A cap is wanted for the outside of a pool robot's rear wheel. It hides the wheel's screw, holds the tyre's edge down and carries a coloured trim piece. A dealer pries it off now and then with a screwdriver.

Datum: the hub's outer rim face, z positive outward, on the wheel's axis.

- Tyre: its lip lies level with z 0 out to radius 43. Its tread is at radius 45.5, and nothing may stand out more than 0.5 mm past that. Three notches at 120°, 14 to 16 mm wide, run 15 mm inward.
- Hub: in each notch a catch, 10 mm wide, reaches radius 43.0; its inner face is at z −11.
- Wheel screw: its head ends at z −4.6.
- Trim: a disc of radius 37 and 1.9 mm thick with three spokes, open between them, and three 3 mm studs at radius 32.5, in line with the notches. Outside each stud its rim is cut back to a flat 35.5 mm from the axis, 14.3 mm wide.

Stay below z 6. It meets sun, chlorine and knocks against walls. Call-off: 40,000 a year.

Everything the cap does can be moulded in one ASA piece, so there are no screws. Its rim reaches out to radius 43, covers the tyre's lip and traps it against the hub.

Three clips, 14 mm wide, run in through the tyre's notches. They are flat, and lie 43.3 to 45.2 mm from the axis at their middle; their outer corners reach radius 45.7, 0.2 mm past the tread. Their barbs hook 0.7 mm behind the catches. Each clip is 1.9 mm thick at its root and bends over about 11 mm, so the strain is 1.5 × 1.9 × 0.7 / 11² ≈ 1.6 per cent. That is high for ASA: fine for an occasional opening, not for a weekly one, and to be tested.

A window in the face above each barb lets the mould reach it from outside, which saves three slides.

The face is 2 mm thick and recessed for the trim, with three 3.1 mm holes for its studs. Between the spokes, three grooved fields rise to z 5 and fill the openings.

The part in CadQuery (millimetres):

```python
"""Rear cap. z counts outward from the wheel's inner face: the brief's datum, the hub's outer rim face, is at z = 38 (REAR_RIM)."""

from math import asin, cos, degrees, radians, sin, tan
import cadquery as cq

REAR_R = 45.5
SHUT_OFF = 3.5  # lean of the faces on which the halves of a mould shut
REAR_W = 43
REAR_DRUM = 39.5
REAR_RIM = 38
CLIP_W = 14
CLIP_R = 43.3
LUG_Z = 27
CAP_R, TRIM_R, TRIM_FLAT, SECTOR_R, SPOKE_W, STUD_R, STUD_D = 43, 37, 35.5, 34.2, 3.4, 32.5, 3
GROOVES, GROOVE_PITCH = 21, 2.4
SECTOR_FILLET = 5.5


def polar(r, turn, x=0):
    return (x + r * cos(radians(turn)), r * sin(radians(turn)))


def prism(x0, x1, width, z0, z1, draft, y=0):
    """The rectangle at z0, narrowing toward z1 by its draft."""
    lean = 2 * abs(z1 - z0) * tan(radians(draft))
    return (
        cq.Workplane("XY", origin=((x0 + x1) / 2, y, z0))
        .rect(x1 - x0, width)
        .workplane(offset=z1 - z0)
        .rect(x1 - x0 - lean, width - lean)
        .loft(ruled=True)
    )


def sector(grow, z, height):
    """The rounded field between two spokes, about +x."""
    r = SECTOR_R - SECTOR_FILLET
    inset = SPOKE_W / 2 + SECTOR_FILLET
    turn = 60 - degrees(asin(inset / r))
    return (
        cq.Workplane("XY", origin=(0, 0, z))
        .moveTo(inset / sin(radians(60)), 0)
        .lineTo(*polar(r, -turn))
        .threePointArc((r, 0), polar(r, turn))
        .close()
        .offset2D(SECTOR_FILLET + grow)
        .extrude(height)
    )


def ribbed_field(floor):
    inner, field = sector(-1.2, floor, 4), sector(0, floor, REAR_W - floor)
    for k in range(GROOVES):
        groove = prism(-5, 45, 1.3, REAR_W + 0.1, REAR_W - 0.6, 15, (k - GROOVES // 2) * GROOVE_PITCH)
        field = field.cut(inner.intersect(groove))
    return field


def clip_window():
    """Over each barb; the side along the clip is nearly upright, the other three lean."""
    top, barb = REAR_W + 1, LUG_Z - 0.1
    leaning = prism(CLIP_R - 2.5, CLIP_R + 3, 9.5, top, barb, SHUT_OFF)
    upright = prism(CLIP_R - 5, CLIP_R + 0.35, CLIP_W, top, barb, 0.5)
    return leaning.intersect(upright)


def turn_about_z(body, angle):
    return body.rotate((0, 0, 0), (0, 0, 1), angle)


floor = REAR_W - 2.2
cap = (
    cq.Workplane("XZ")
    .moveTo(0, REAR_RIM + 0.8)
    .lineTo(REAR_DRUM - 2.5, REAR_RIM + 0.8)
    .lineTo(REAR_DRUM - 2.3, REAR_RIM)
    .lineTo(CAP_R, REAR_RIM)
    .lineTo(CAP_R - 0.1, REAR_W - 3)
    .radiusArc((CAP_R - 3, REAR_W - 0.6), -3)
    .lineTo(TRIM_R + 0.35, REAR_W - 0.6)
    .lineTo(TRIM_R + 0.2, floor)
    .lineTo(0, floor)
    .close()
    .revolve(360, (0, 0), (0, 1))
)

arm = (
    cq.Workplane("XZ")
    .polyline([
        (TRIM_FLAT + 0.25, REAR_W),
        (REAR_R - 2.2, REAR_W),
        (REAR_R - 0.5, REAR_W - 2),
        (REAR_R - 0.3, REAR_RIM),
        (REAR_R - 0.55, LUG_Z - 3),
        (CLIP_R + 0.2, LUG_Z - 3),
        (CLIP_R, REAR_RIM),
        (CAP_R - 2, REAR_RIM),
        (TRIM_R + 0.3, floor - 0.5),
        (TRIM_FLAT + 0.2, floor - 0.5),
    ])
    .close()
    .extrude(CLIP_W, both=True)
    .intersect(prism(30, 50, CLIP_W, REAR_W, LUG_Z - 4, 0.75))
)
barb = (
    cq.Workplane("XZ")
    .polyline([
        (CLIP_R + 0.5, LUG_Z - 0.1),
        (CLIP_R - 1, LUG_Z - 0.1),
        (CLIP_R - 1, LUG_Z - 0.7),
        (CLIP_R + 0.5, LUG_Z - 3),
    ])
    .close()
    .extrude(3.5, both=True)
)
for t in (0, 120, 240):
    cap = cap.union(turn_about_z(arm, t)).union(turn_about_z(barb, t))

window = clip_window()
for t in (0, 120, 240):
    cap = cap.cut(turn_about_z(window, t))

studs = (
    cq.Workplane("XY", origin=(0, 0, REAR_RIM))
    .pushPoints([polar(STUD_R, t) for t in (0, 120, 240)])
    .circle((STUD_D + 0.1) / 2)
    .extrude(REAR_W - REAR_RIM)
)
cap = cap.cut(studs)

field = ribbed_field(floor)
for t in (60, 180, 300):
    cap = cap.union(turn_about_z(field, t))

result = cap
```
